The rubber wiper at the end of a linear-guide carriage needs a stiff backing, which is bonded into it and lies against the end cap. The cap's face is 60 mm wide and reaches from 7.5 to 38.5 mm above the bed, with 2 mm chamfers at the top corners and 1 mm chamfers at the lower ones. Through it passes a rail 28 mm wide and 25 mm high, with 1 mm chamfers along its top edges and ball grooves of 3.2 mm radius, centred 14.5 mm from the middle and 19 mm up. At each groove's centre a 1.5 mm square wire end must be held. Two M3 screws, 25 mm out and 30 mm up, press on the backing with 5.7 mm heads at 0.2 N·m; an M6 grease nipple on a 9 mm shim does so at the middle, 33 mm up. The rubber has to cover the outer edge and reach the rail. Coolant mist is present, and 100,000 are needed a year.

A flat backing with a few holes is a stamping: 0.8 mm DC01 sheet, pierced and blanked, then phosphated so that the rubber bonds.

The outline stays 0.5 mm inside the cap's edge, so rubber covers it all round. The rubber's 9.4 mm hole for the nipple sets this rim, as it reaches 37.7 mm up. With a rim of 1 mm the backing would end at 37.5 mm, and the hole would bare about 2.7 mm of its edge. At 38 mm the hole ends on steel, 0.3 mm below the edge. The rubber is moulded round the backing, so the seal's designer is asked to give its bed the same 0.5 mm rim. The opening stands 1.1 mm off the rail, which leaves the wiping to the rubber and keeps steel off the ground faces.

Two noses follow the rail into its ball grooves and carry the 2.3 mm holes for the wire ends. The wire measures 2.1 mm across its corners, so it enters freely and is still held. The web round these holes is about 0.9 mm, only just over the sheet's thickness, and is the most delicate place for the punch.

Screw holes are 3.4 mm and the nipple's hole is 6.4 mm. Heads and shim thus bear on steel, and the rubber is not squeezed when they are tightened. The lowest corners are rounded to 0.8 mm.

The model, in FreeCAD:

```python
"""Seal plate."""

import math

import FreeCAD as App
import Part
from FreeCAD import Vector

SIDES = (1, -1)
RAIL_W, RAIL_H = 28, 25
RAIL_EDGE = 1
BALL_D = 6.35
RUN_GAP = 1  # between rail and carriage body
BALL_Y, BALL_Z = (RAIL_W + RUN_GAP) / 2, 19
ROWS = [(side * BALL_Y, BALL_Z) for side in SIDES]
TURN_R = 5.5
TURN_Y = BALL_Y + TURN_R
CAP_W = 60
CAP_Z0 = 7.5
CAP_Z1 = 38.5
CAP_TOP_EDGE = 2
CAP_LOW_EDGE = 1
SCREW_HOLE = 3.4
SCREW_Y, SCREW_TOP_Z, SCREW_LOW_Z = 25, 30, 12.5
SCREWS = [(side * SCREW_Y, z) for z in (SCREW_TOP_Z, SCREW_LOW_Z) for side in SIDES]
UPPER = SCREWS[:2]
PORT_Z = 33
WIRE_HOLE = 2.3
# The rim is narrow, so that the rubber's hole for the nipple ends on the plate
PLATE_T, PLATE_RIM, PLATE_GAP, PLATE_CORNER, PLATE_PORT = 0.8, 0.5, 1.1, 0.8, 6.4


def cross_edges(shape, z):
    """Edges through the plate's thickness at height z."""
    return [
        e
        for e in shape.Edges
        if abs(e.CenterOfMass.x - PLATE_T / 2) < 1e-4 and abs(e.CenterOfMass.z - z) < 1e-4
    ]


def end_outline(rim):
    """Outside of end cap and end seal, moved in by rim."""
    y = CAP_W / 2 - rim
    z0, z1 = CAP_Z0 + rim, CAP_Z1 - rim
    # a 45 degree chamfer gets shorter as the outline moves in
    top = CAP_TOP_EDGE - (2 - math.sqrt(2)) * rim
    low = CAP_LOW_EDGE - (2 - math.sqrt(2)) * rim
    points = [
        (-y + low, z0),
        (y - low, z0),
        (y, z0 + low),
        (y, z1 - top),
        (y - top, z1),
        (-y + top, z1),
        (-y, z1 - top),
        (-y, z0 + low),
    ]
    points.append(points[0])
    return Part.Face(Part.makePolygon([Vector(0, *p) for p in points]))


def slot(y, z, length, width):
    """Slot along Y, with length between the centres of its ends."""
    r = width / 2
    y0, y1 = y - length / 2, y + length / 2
    a, b = Vector(0, y0, z + r), Vector(0, y0, z - r)
    c, d = Vector(0, y1, z - r), Vector(0, y1, z + r)
    edges = [
        Part.Arc(a, Vector(0, y0 - r, z), b).toShape(),
        Part.LineSegment(b, c).toShape(),
        Part.Arc(c, Vector(0, y1 + r, z), d).toShape(),
        Part.LineSegment(d, a).toShape(),
    ]
    return Part.Face(Part.Wire(edges))


def rail_opening(gap):
    """Room for the rail, with a nose left in each raceway."""
    width, height = RAIL_W + 2 * gap, RAIL_H + gap
    opening = Part.makeBox(PLATE_T, width, height, Vector(0, -width / 2, 0))
    opening = opening.makeFillet(RAIL_EDGE + gap, cross_edges(opening, height))
    for side in SIDES:
        nose = slot(side * TURN_Y, BALL_Z, 2 * TURN_R, BALL_D - 2 * gap)
        opening = opening.cut(nose.extrude(Vector(PLATE_T, 0, 0)))
    return opening


def hole(y, z, diameter):
    return Part.makeCylinder(diameter / 2, PLATE_T, Vector(0, y, z), Vector(1, 0, 0))


plate = end_outline(PLATE_RIM).extrude(Vector(PLATE_T, 0, 0))
plate = plate.cut(rail_opening(PLATE_GAP))
plate = plate.makeFillet(PLATE_CORNER, cross_edges(plate, CAP_Z0 + PLATE_RIM))

holes = [hole(y, z, SCREW_HOLE) for y, z in UPPER]
holes += [hole(y, z, WIRE_HOLE) for y, z in ROWS]
holes.append(hole(0, PORT_Z, PLATE_PORT))
for h in holes:
    plate = plate.cut(h)

result = plate
Part.show(result)
```
